On a small radio-controlled boat, each battery pack needs a seat that holds it against waves and van transport, yet lets it go without tools. The pack measures 167 mm across, 181 fore and aft and 77 high, and weighs 3.2 kg; taking the middle of the seat's underside as datum, a 20 mm square aluminium tube runs fore and aft beneath it, from 78 mm ahead to 152 mm astern, and two 25 mm webbing straps go over the pack and under that tube, 50 mm ahead and astern of the middle. A fuse cap of 28 mm and a plug of 23 mm stick out of the pack's aft end, 54 mm above its base, and must stay free; the place is wet with spray, and 100 seats are needed a year.

The straps hold the pack down, so the seat only has to locate it and guide them. I laser-cut it from 2 mm 5052-H32 and fold up a lip on each of the four sides; this alloy folds cold and welds to the tube.

The lips stand 24 mm above the floor, well below fuse cap and plug. They leave the pack 2 mm at each side and 1 mm at each end. The side lips are 152 mm long, because they also carry the strap slots; the end lips need only 50 mm.

The four slots are 27 mm long for the 25 mm webbing. They pass through the bend at the foot of the side lips, so a strap runs straight from the pack's side to below the floor, and they are closed, so it can't slip off. Two windows of 46 × 112 mm let water out. Between them stays a 44 mm web, which covers the 20 mm tube and leaves room for its welds.

The part in FreeCAD (millimetres):

```python
"""Battery cradle. Lips on all four sides locate the pack, and its straps pass through closed slots."""

import FreeCAD as App
import Part
from FreeCAD import Vector

BATTERY_W = 167
BATTERY_L = 181
BATTERY_PLAY = 2
CRADLE_T, CRADLE_R, CRADLE_H, END_LIP_W, SIDE_LIP_L = 2, 2, 26, 50, 152
CRADLE_WINDOW_X, CRADLE_WINDOW = 45, (46, 112, 8)
CRADLE_FOLDS = [(BATTERY_W + CRADLE_T) / 2 + BATTERY_PLAY,  # across, then fore and aft
                (BATTERY_L + BATTERY_PLAY + CRADLE_T) / 2]  # from the centre to the middle of the lip
STRAP_W = 25
STRAP_Y = 50
STRAP_SLOT_X, STRAP_SLOT_Z, STRAP_SLOT_L = BATTERY_W / 2 - 1, 8, STRAP_W + 2  # through the bend at the foot of each side lip


def rounded_block(half, width, bottom, radius):
    """A block up to the top of the lips, with its two bottom edges along Y rounded."""
    block = Part.makeBox(2 * half, width, CRADLE_H - bottom, Vector(-half, -width / 2, bottom))
    edges = [e for e in block.Edges
             if e.CenterOfMass.z < bottom + 0.01 and abs(e.CenterOfMass.x) > half - 0.01]
    return block.makeFillet(radius, edges)


def folded(half, width, thickness, radius):
    """A bent sheet with a lip at each end, from the half span of its middle line and its inside radius."""
    outside = rounded_block(half + thickness / 2, width, 0, radius + thickness)
    inside = rounded_block(half - thickness / 2, width, thickness, radius)
    return outside.cut(inside)


across = folded(CRADLE_FOLDS[0], SIDE_LIP_L, CRADLE_T, CRADLE_R)
fore_aft = folded(CRADLE_FOLDS[1], END_LIP_W, CRADLE_T, CRADLE_R)
fore_aft.rotate(Vector(0, 0, 0), Vector(0, 0, 1), 90)
cradle = across.fuse(fore_aft).removeSplitter()

cutters = []
window_w, window_l, window_r = CRADLE_WINDOW
for x in (-CRADLE_WINDOW_X, CRADLE_WINDOW_X):
    window = Part.makeBox(window_w, window_l, CRADLE_T, Vector(x - window_w / 2, -window_l / 2, 0))
    corners = [e for e in window.Edges if e.BoundBox.ZLength > CRADLE_T / 2]
    cutters.append(window.makeFillet(window_r, corners))

for x in (-STRAP_SLOT_X - STRAP_SLOT_Z, STRAP_SLOT_X):
    for y in (-STRAP_Y, STRAP_Y):
        cutters.append(Part.makeBox(STRAP_SLOT_Z, STRAP_SLOT_L, STRAP_SLOT_Z,
                                    Vector(x, y - STRAP_SLOT_L / 2, 0)))

result = cradle.cut(cutters).removeSplitter()
Part.show(result)
```
